Fixed to the inner face of a robot head's aluminium leg, this toothed part makes the head nod. From the tilt axis, a nylon pinion (module 0.8, 15 teeth, shift +0.2) sits at 42 mm, 45 degrees below rearward, and an unshifted 24-tooth sensor gear at 45.44 mm, 15 degrees below. The head swings 17 degrees up and 7 down, with up to 0.84 N m. A bearing flange 11.5 mm across stands 1 mm proud of the leg on the axis, and the 2 mm leg has 3.4 mm holes on a 14 mm radius, 65 and 185 degrees up from rearward. The fixed bracket is 11 mm from the leg; its 4.2 mm pivot standoff must pass in from below as the head is lowered on. Make 3,000 a year.

The pinion's centres leave a pitch radius of 36 mm, or 90 teeth to the full circle, shifted by -0.2. Only part of the circle is used. The two meshes lie 30 degrees apart and the head swings 24, so at least 54 degrees must have teeth. Seventeen teeth cover 68, which leaves 7 degrees spare at each end.

At 0.84 N m the teeth carry 23 N. Acetal, moulded, runs quietly against the nylon gears. The teeth are 4.5 mm wide on a 2.2 mm rim, with a 2.5 mm web behind.

The flat back lies on the leg, and an 11.6 mm hole centres on the bearing's flange, so the teeth run true to the axis. Screws from outside bite into bosses 8 mm deep, 3 mm clear of the bracket. A 5.2 mm slot, open downward, lets the standoff in.

CAD program (CadQuery, mm):

```python
"""Tilt sector. The origin lies on the tilt axis; +x runs through the middle tooth, 25 degrees below rearward, and +y points 65 degrees above rearward.
The back, at z = 4.5, lies on the leg, and the bosses reach toward the bracket, along -z."""

import math
import cadquery as cq

DRAFT = 0.75
BOSS = 6.2
PILOT = 2.3
PLATE = 2.5
PILOT_PLAY = 0.1
CLINCH_HOLE = 4.2  # for self-clinching M3 nuts and standoffs
NECK_MODULE = 0.8
NECK_BACKLASH = 0.3  # the flanks would let the centres close by 0.4, but the tips meet the roots at 0.2, which is as far as the fits let them stray
SECTOR_TEETH = 90
SECTOR_COUNT = 17
SECTOR_W = 4.5
TILT_SHIFT = 0.2
SECTOR_DIP = 25
SECTOR_SCREW_R, SECTOR_SCREW_ANGLES = 14, (90, 210)
TILT_FLANGE = (11.5, 1)


def sin(degrees):
    return math.sin(math.radians(degrees))


def cos(degrees):
    return math.cos(math.radians(degrees))


def tan(degrees):
    return math.tan(math.radians(degrees))


def polar(radius, degrees):
    return radius * cos(degrees), radius * sin(degrees)


def level(z):
    return cq.Workplane("XY", origin=(0, 0, z))


def toothed(module, teeth, shift, count, backlash):
    """The outline of a sector of an involute gear, 20 degrees, with count teeth, the middle one on +x."""
    pitch = module * teeth / 2
    base, root, tip = pitch * cos(20), pitch + module * (shift - 1.25), pitch + module * (shift + 1)
    involute = lambda r: math.sqrt((r / base) ** 2 - 1) - math.acos(base / r)
    thick = module * (math.pi / 2 + 2 * shift * tan(20)) - backlash / 2
    half = lambda r: math.degrees(thick / (2 * pitch) + involute(pitch) - involute(r))
    flank = [root, (root + tip) / 2, tip]
    outline = cq.Workplane("XY").moveTo(0, 0)
    for k in range(-(count // 2), count - count // 2):
        rising, falling = ([polar(r, k * 360 / teeth + way * half(r)) for r in flank[::-way]] for way in (-1, 1))
        outline = outline.lineTo(*rising[0]).threePointArc(*rising[1:])
        outline = outline.lineTo(*falling[0]).threePointArc(*falling[1:])
    return outline.close()


rim = NECK_MODULE * (SECTOR_TEETH / 2 - 1.25 - TILT_SHIFT) - 2.2
screws = [polar(SECTOR_SCREW_R, angle) for angle in SECTOR_SCREW_ANGLES]

plate = level(SECTOR_W - PLATE).circle(SECTOR_SCREW_R + 4.5).extrude(PLATE)
# drafted round bosses, wider at the plate
bosses = level(SECTOR_W - 8).pushPoints(screws).circle(BOSS / 2).extrude(8 - PLATE, taper=-DRAFT)
# guides the head down over the standoff
guide = (
    level(SECTOR_W - PLATE)
    .box(2 * SECTOR_SCREW_R, CLINCH_HOLE + 1, PLATE, centered=(False, True, False))
    .rotate((0, 0, 0), (0, 0, 1), SECTOR_DIP - 90)
)

sector = (
    toothed(NECK_MODULE, SECTOR_TEETH, -TILT_SHIFT, SECTOR_COUNT, NECK_BACKLASH)
    .extrude(SECTOR_W)
    .cut(cq.Workplane(obj=cq.Solid.makeCone(rim + 0.1, rim, SECTOR_W - PLATE)))
    .union(plate)
    .union(bosses)
    .faces(">Z")
    .workplane(origin=(0, 0, 0))
    .hole(TILT_FLANGE[0] + PILOT_PLAY)  # centres on the bearing's flange
    .cut(guide)
    .faces(">Z")
    .workplane(origin=(0, 0, 0))
    .pushPoints(screws)
    .hole(PILOT)
)

result = sector
```
